- Holds one magnification's lenses in a six-station turret. All six barrels are alike.
- Positions count along the light from the turret's middle.
- Index plate: −27 to −19, threaded M33 × 1. A lock ring, 5 high, sits before it.
- Gear: 19 to 27, with a plain Ø31 hole in line. The barrel is fitted through the plate toward the gear.
- Focus setting: 5 each way.
- Front lens, stop sleeve and middle lens: all Ø24.9, stacked from −45 to 1. An M27 × 1 ring, 5 high, presses them from the front. The middle lens is clear to Ø20.5.
- Exit lens: in a cell with a Ø24.96 pilot from 11 to 26 and an M27 × 1 thread from 27. It is set up to 3 each way.
- All lenses must share one axis.
- Bearing pedestals stand at −65 and 66.
- Dark, dry cabinet; 1200 a year.

Three lenses on one axis, with focus and power set separately, call for one tube with a seat at each end. It is 88 mm long, turned from 6061-T6 and anodised black against stray light.

- **Outside:** the body is Ø30.95. It passes through the M33 thread and then fits the gear's Ø31 hole. Plate and gear hold it 46 mm apart, so the 0.05 mm of play in the gear lets it lean only 0.03° either way.
- **Thread band:** 24 mm long. Plate and lock ring need 8 + 5, and the rest gives 5 mm of focus each way.
- **Front bore:** Ø25.0, down to a shoulder at 1. The ring presses the whole stack against it, so one shoulder places both lenses.
- **Shoulder:** 4 mm thick with a Ø22 hole. It bears on the middle lens's rim and clears the Ø20.5 of light.
- **Rear bore:** also Ø25.0, and 16 mm long up to the thread's undercut, so that the exit cell stays guided as it is screwed in or out.

The barrel is bored from both ends, the second time in soft jaws, to keep both bores on one axis.

The part in build123d (millimetres):

```python
"""Lens barrel."""

from build123d import *

CUT = Mode.SUBTRACT


def raised(places, height):
    return [place * Pos(0, 0, height) for place in places]


FLIP = Rot(180, 0, 0)
RELIEF = 2
LENS_PLAY = 0.1
ENTRANCE_Z = (22, 34)
LENS_EDGE = 6
BARREL_D, BARREL_THREAD, BARREL_Z, BARREL_BAND = 31, 33, (-52, 36), (-38, -14)
ELEMENT_D, RETAINER_THREAD, ELEMENT_Z = 24.9, 27, (-45, -3, 42)  # front, middle and exit lens
BARREL_SHOULDER = (1, 5)
BARREL_PILOT = 18
SLEEVE_BORE = 22


def outline(points):
    """A sketch through corners (u, v), or (u, v, radius) where they are rounded."""
    if sum(a[0] * b[1] - b[0] * a[1] for a, b in zip(points, points[1:] + points[:1])) < 0:
        points = points[::-1]
    with BuildSketch() as sketch:
        Polygon(*[p[:2] for p in points], align=None)
        for u, v, radius in (p for p in points if len(p) == 3):
            fillet(sketch.vertices().sort_by_distance((u, v, 0))[0], radius)
    return sketch.sketch


def turned(profile, mode=Mode.ADD):
    """A profile of (radius, z) revolved about Z."""
    revolve(Plane.XZ * outline(profile), Axis.Z, mode=mode)


def rod(d, span, places=(Location(),), mode=Mode.ADD):
    with Locations(*raised(places, sum(span) / 2)):
        Cylinder(d / 2, abs(span[1] - span[0]), mode=mode)


def bore(d, span, places=(Location(),)):
    rod(d, span, places, CUT)


def lens_seat(place, lens, thread, edge=LENS_EDGE):
    """From the seat's inner end outward: the bore for a lens or the exit cell, an undercut, and the thread for the lens's ring or the cell."""
    bore(lens + LENS_PLAY, (0, edge), [place])
    bore(thread + 0.4, (edge - RELIEF, edge), [place])
    bore(thread, (edge, edge + ENTRANCE_Z[0]), [place])


(nose, end), (front, rear) = BARREL_Z, BARREL_BAND
inside, body, crest = SLEEVE_BORE / 2, BARREL_D / 2 - 0.025, BARREL_THREAD / 2
with BuildPart() as part:
    turned([(inside, nose), (body, nose, 0.5), (body, front - 1), (crest, front), (crest, rear), (body, rear + 1), (body, end - 0.5), (body - 0.5, end), (inside, end)])
    bore(ELEMENT_D + LENS_PLAY, (nose, BARREL_SHOULDER[0]))
    lens_seat(Pos(0, 0, ELEMENT_Z[0] + LENS_EDGE) * FLIP, ELEMENT_D, RETAINER_THREAD)
    lens_seat(Pos(0, 0, BARREL_SHOULDER[1]), ELEMENT_D, RETAINER_THREAD, BARREL_PILOT)

result = part.part
```
